Sizes are in mm; heights run rearward from the end face of a 55 mm robot joint's body, which this plate closes while it passes 20 N m to a link lying at +2 on six M3 screws (47.5 circle; 0°, 60° and on). The body offers a 50.5 bore 6 deep, 5.05 scallops centred on that circle at the screw angles and at 15°, and radial M2.5 clearance holes at −3.8 (30°, 150°, 210°, 330°); a 10x15x4 rotor bearing lies from −4.7 to −0.7 with a 0.6 spring behind it, and the rotor's disc turns below −5.1, bevelled from 40.8 across down to −6.5 at 45.6. Behind come a board at +2.7 on M2 screws (radius 16; 40°, 140°, 220°, 320°) that reads the shaft end, a cover of 38.6 bore on M2.5 screws (radius 18; 0°, 180°) with a 13.4 wide tongue down to −0.2 at 90°, motor leads with a 15.4x1.8 plug that come up a 15 wide groove in the body's bore at 90° and lie on a glued-in 13.6x7.8x0.5 tray, and six 1 mm wires leaving at 270°, whose plug and socket hang under the board to +0.7, 10.3 to 17.2 from the axis; 1,500 a year.

Four small radial screws shouldn't carry 20 N m. The spigot has seven 5 mm lobes that sit in the body's scallops and take 20 / (7 × 0.02375) = 120 N each. The lobe at 15° lets the plate go in one way only. The other six give depth to the M3 holes, tapped 5 mm deep where the rim alone is 2 mm thick.

The plate is 6061-T6, turned and then milled. The spigot and the 15.01 mm bearing seat are finished in one set-up, so the rotor runs true to the body. A 12.5 mm window lets the board read the shaft end, and four bosses carry the board.

At 270° a relief 15 mm wide and 1.2 mm deep keeps the wires 0.2 mm below the link. At 90° a 17 × 3.6 mm window passes the motor plug, and an 11 mm slot, widened to 15 mm at the rim, joins it to the edge of the spigot, so the plate drops over plugged leads. A recess above holds their slack, on a 0.5 mm tray that is glued to its two ledges and keeps them off the rotor.

The model, in FreeCAD:

```python
"""Rear plate. The body's end face, from which the brief's heights run, is at z = 41 here (Z_BODY_END)."""

import math
import FreeCAD as App
import Part
from FreeCAD import Vector

CASE_D = 55
PLATE_D = 54
MOUNT_PCD, MOUNT_COUNT = 47.5, 6
COVER_D = 41
COVER_SCREW_X = 18
RELIEF_W, RELIEF_FILLET = 15, 1
RECESS_W = 14
RECESS_R = 25.2
RECESS_CORNER = 3
COVER_H = 5.7
RELIEF_DEPTH = 1.2
BLIND_THREAD_L, BLIND_HOLE_L = 5, 5.8  # the M3 holes end short of the rotor
WALL = 1.2
LEAD_IN = 0.3
EDGE = 0.2
GAP = 0.1  # between faces that must not meet
NIP = 0.01  # a bearing's seats: this tight where its ring is pressed, this loose where it slides
LOBE_PLAY, LOBE_BLEND = 0.05, 1.6  # the lobed spigot in its seat
HUB_BEARING = (10, 15, 4)
WAVE_H = 0.6
Z_SPIGOT = 35.1
Z_HUB_BEARING = 36.3
Z_PLATE_INSIDE = 37.1
Z_RADIAL_SCREW = 37.2
Z_TRAY = 38.8
Z_PLATE_WEB = 39.8
Z_WAVE = Z_HUB_BEARING + HUB_BEARING[2]
Z_BODY_END = 41
Z_POCKET = 41.5
Z_REAR = 43
Z_RELIEF = Z_REAR - RELIEF_DEPTH
Z_BEARING_CAP = Z_WAVE + WAVE_H + WALL
Z_BOARD = 43.7
PLATE_SEAT_D = 50.5
LOBE_D, CLOCKING_LOBE = 5, 15  # the plate's spigot has a lobe round each M3 hole, and a seventh at this angle; they carry the torque
RADIAL_SCREW_ANGLES, RADIAL_SCREW_L = (30, 150, 210, 330), 6
LEAD_WAY_W = 15
PLATE_HOLLOW, MAGNET_WINDOW_D = (18, 42), 12.5
PLATE_POCKET_D, BEARING_CAP_D, BOSS_D, PAD_D, POCKET_CORNER = 38, 17.6, 5, 5.6, 2.1
POCKET_FLAT_Y = -17.6  # the pockets of plate and cover end just behind the lead's plug
WINDOW, WINDOW_Y = (17, 3.6), 16.4  # passes the motor plug
NECK_W, RIM_SLOT_Y = 11, 22  # the leads' way from the window to the body's groove
COVER_BORE = COVER_D - 2 * WALL
BOARD_SCREW_R, BOARD_SCREW_ANGLES = 16, (40, 140, 220, 320)


def polar(radius, degrees, z=0):
    return Vector(radius * math.cos(math.radians(degrees)), radius * math.sin(math.radians(degrees)), z)


OVER_LOBES = MOUNT_PCD + LOBE_D + 0.5
REAR_PLATE = [
    (HUB_BEARING[1] + NIP, Z_PLATE_INSIDE, LEAD_IN), (PLATE_HOLLOW[1], Z_PLATE_INSIDE), (PLATE_HOLLOW[1] + 2 * (Z_PLATE_INSIDE - Z_SPIGOT), Z_SPIGOT),
    (OVER_LOBES, Z_SPIGOT), (OVER_LOBES, Z_BODY_END), (PLATE_D, Z_BODY_END), (PLATE_D, Z_REAR, EDGE),
    (COVER_BORE - GAP, Z_REAR), (COVER_BORE - GAP, Z_BOARD, LEAD_IN), (MAGNET_WINDOW_D, Z_BOARD), (MAGNET_WINDOW_D, Z_WAVE + WAVE_H),
    (HUB_BEARING[1] + NIP, Z_WAVE + WAVE_H)]


def corners(contour):
    """A contour's (radius, z) points, with its chamfers cut."""
    points = [Vector(d / 2, 0, z) for d, z, *_ in contour]
    out = []
    for k, (here, corner) in enumerate(zip(points, contour)):
        if len(corner) > 2:
            for other in (points[k - 1], points[(k + 1) % len(points)]):
                out.append(here + (other - here).normalize() * corner[2])
        else:
            out.append(here)
    return out


def half_section(contour):
    points = corners(contour)
    return Part.Face(Part.makePolygon(points + [points[0]]))


def prism(face, bottom, top):
    return face.translated(Vector(0, 0, bottom)).extrude(Vector(0, 0, top - bottom))


def slot(start, end, radius):
    """A round-ended slot between two centres."""
    along = (end - start).normalize() * radius
    across = Vector(-along.y, along.x, 0)
    return Part.Face(Part.Wire([
        Part.LineSegment(start - across, end - across).toShape(),
        Part.Arc(end - across, end + along, end + across).toShape(),
        Part.LineSegment(end + across, start + across).toShape(),
        Part.Arc(start + across, start - along, start - across).toShape()]))


def rounded(solid, direction, radius):
    """Rounds the edges that run along a direction."""
    edges = []
    for edge in solid.Edges:
        if len(edge.Vertexes) == 2:
            run = (edge.Vertexes[1].Point - edge.Vertexes[0].Point).normalize()
            if abs(run.dot(direction)) > 0.999:
                edges.append(edge)
    return solid.makeFillet(radius, edges)


def keyed(diameter, lobe_d, lobe_r, angles):
    """A round spigot or seat with lobes blended into it."""
    r, lobe = diameter / 2, lobe_d / 2
    blend_r = r + LOBE_BLEND  # the blends' centres lie at this radius, and this far to each side of a lobe
    spread = math.degrees(math.acos((blend_r ** 2 + lobe_r ** 2 - (lobe + LOBE_BLEND) ** 2) / (2 * blend_r * lobe_r)))

    def blend(angle, side):
        """A blend's points on the circle, midway and on the lobe."""
        centre, lobe_centre = polar(blend_r, angle + side * spread), polar(lobe_r, angle)
        on_circle = polar(r, angle + side * spread)
        on_lobe = lobe_centre + (centre - lobe_centre).normalize() * lobe
        middle = centre + ((on_circle + on_lobe) * 0.5 - centre).normalize() * LOBE_BLEND
        return on_circle, middle, on_lobe

    angles = sorted(angles)
    edges = []
    for angle, following in zip(angles, angles[1:] + [angles[0] + 360]):
        a, b, c = blend(angle, -1)
        f, e, d = blend(angle, 1)
        edges += [
            Part.Arc(a, b, c).toShape(),
            Part.Arc(c, polar(lobe_r + lobe, angle), d).toShape(),
            Part.Arc(d, e, f).toShape(),
            Part.Arc(f, polar(r, (angle + following) / 2), polar(r, following - spread)).toShape()]
    return Part.Face(Part.Wire(edges))


def plate_spigot():
    return keyed(PLATE_SEAT_D - LOBE_PLAY, LOBE_D, MOUNT_PCD / 2, LOBE_ANGLES)


def board_bosses(margin=0):
    """Four bosses carry the board; their outer ends pilot the cover."""
    return [slot(polar(BOARD_SCREW_R, a), polar(BOARD_SCREW_R + BOSS_D, a), BOSS_D / 2 + margin) for a in BOARD_SCREW_ANGLES]


def beyond(y, width=CASE_D, margin=0):
    """A strip from the line y away from the axis."""
    low = y - margin if y > 0 else y + margin - CASE_D / 2
    return Part.makePlane(width + 2 * margin, CASE_D / 2, Vector(-width / 2 - margin, low, 0))


def lobed(diameter, lobe_d, corner, *less):
    """A disc that leaves room round both cover screws. What else it leaves out comes with the corner radius as its margin."""
    path = Part.Face(Part.Wire(Part.makeCircle(diameter / 2 - corner)))
    pads = [slot(Vector(side * COVER_SCREW_X, 0, 0), Vector(side * (COVER_SCREW_X + lobe_d), 0, 0), lobe_d / 2 + corner) for side in (1, -1)]
    return path.cut(pads + list(less)).Faces[0].makeOffset2D(corner)  # the cutter's radius in every corner


def plate_pocket():
    outline = lobed(PLATE_POCKET_D, PAD_D, POCKET_CORNER, *board_bosses(POCKET_CORNER), beyond(POCKET_FLAT_Y, margin=POCKET_CORNER))
    cap = Part.makeCylinder(BEARING_CAP_D / 2, Z_REAR - Z_POCKET, Vector(0, 0, Z_POCKET))
    return prism(outline, Z_POCKET, Z_REAR).cut(cap)


def plate_hollow():
    """The rear plate's inner side; it stays solid round the motor leads' way."""
    outline = lobed(PLATE_HOLLOW[1], PAD_D, POCKET_CORNER,
                    beyond(WINDOW_Y - WINDOW[1] / 2 - WALL - GAP, WINDOW[0] + 2 * WALL, POCKET_CORNER))
    hub = Part.makeCylinder(PLATE_HOLLOW[0] / 2, Z_PLATE_WEB - Z_SPIGOT, Vector(0, 0, Z_SPIGOT))
    return prism(outline, Z_SPIGOT, Z_PLATE_WEB).cut(hub)


def plate_recess():
    """The motor leads lie in it, between their tray and the cover's tongue."""
    disc = Part.makeCylinder(RECESS_R, Z_REAR - Z_TRAY, Vector(0, 0, Z_TRAY))
    recess = disc.common(prism(beyond(WINDOW_Y - WINDOW[1] / 2, RECESS_W), Z_TRAY, Z_REAR))
    return rounded(recess, Vector(0, 0, 1), RECESS_CORNER)


def lead_window():
    x = (WINDOW[0] - WINDOW[1]) / 2
    return slot(Vector(-x, WINDOW_Y, 0), Vector(x, WINDOW_Y, 0), WINDOW[1] / 2)


def lead_passage():
    """From the window out through the spigot, so that the plate drops straight over the motor's plugged leads."""
    height = Z_BODY_END - Z_SPIGOT
    neck = Part.makeBox(NECK_W, RECESS_R - WINDOW_Y, height, Vector(-NECK_W / 2, WINDOW_Y, Z_SPIGOT))
    rim_slot = Part.makeBox(LEAD_WAY_W, CASE_D / 2 - RIM_SLOT_Y, height, Vector(-LEAD_WAY_W / 2, RIM_SLOT_Y, Z_SPIGOT))
    rim_slot = rounded(rim_slot, Vector(0, 0, 1), LOBE_BLEND)
    return prism(lead_window(), Z_SPIGOT, Z_BODY_END).fuse([neck, rim_slot]).removeSplitter()


MOUNT_ANGLES = [k * 360 / MOUNT_COUNT for k in range(MOUNT_COUNT)]
LOBE_ANGLES = [*MOUNT_ANGLES, CLOCKING_LOBE]
MOUNT_HOLES = [polar(MOUNT_PCD / 2, a) for a in MOUNT_ANGLES]
BOARD_SCREWS = [polar(BOARD_SCREW_R, a) for a in BOARD_SCREW_ANGLES]
COVER_SCREWS = [Vector(-COVER_SCREW_X, 0, 0), Vector(COVER_SCREW_X, 0, 0)]


def holes(places, diameter, bottom, top):
    return [Part.makeCylinder(diameter / 2, top - bottom, Vector(p.x, p.y, bottom)) for p in places]


plate = half_section(REAR_PLATE).revolve(Vector(0, 0, 0), Vector(0, 0, 1), 360)

around_spigot = Part.makeCylinder(CASE_D / 2, Z_BODY_END - Z_SPIGOT, Vector(0, 0, Z_SPIGOT))
plate = plate.cut(around_spigot.cut(prism(plate_spigot(), Z_SPIGOT, Z_BODY_END)))
end_face = min(plate.Faces, key=lambda f: f.CenterOfMass.z)
plate = plate.makeChamfer(LEAD_IN, end_face.OuterWire.Edges)

around_bosses = Part.makeCylinder(COVER_D / 2, Z_BOARD - Z_REAR, Vector(0, 0, Z_REAR))
plate = plate.cut(around_bosses.cut([prism(boss, Z_REAR, Z_BOARD) for boss in board_bosses()]))
plate = plate.cut(plate_pocket())

relief = Part.makeBox(RELIEF_W, PLATE_D / 2, COVER_H, Vector(-RELIEF_W / 2, -(BEARING_CAP_D / 2 + 1) - PLATE_D / 2, Z_RELIEF))
plate = plate.cut(rounded(relief, Vector(0, 1, 0), RELIEF_FILLET))  # the lead's relief
plate = plate.cut(Part.makeCylinder(BEARING_CAP_D / 2 + 1, Z_BOARD - Z_BEARING_CAP, Vector(0, 0, Z_BEARING_CAP)))

plate = plate.cut(plate_recess())
plate = plate.cut(prism(lead_window(), Z_TRAY, Z_REAR))
plate = plate.cut(plate_hollow())
plate = plate.cut(lead_passage())

drills = holes(MOUNT_HOLES, 3, Z_REAR - BLIND_THREAD_L, Z_REAR)  # M3
drills += holes(MOUNT_HOLES, 2.5, Z_REAR - BLIND_HOLE_L, Z_REAR)
drills += holes(COVER_SCREWS, 2.5, Z_SPIGOT - 1, Z_BOARD + 1)  # M2.5
drills += holes(BOARD_SCREWS, 2, Z_SPIGOT - 1, Z_BOARD + 1)  # M2
for a in RADIAL_SCREW_ANGLES:
    drills.append(Part.makeCylinder(2.5 / 2, RADIAL_SCREW_L, polar(PLATE_SEAT_D / 2, a, Z_RADIAL_SCREW), polar(-1, a)))  # M2.5
for drill in drills:
    plate = plate.cut(drill)

result = plate.removeSplitter()
Part.show(result)
```
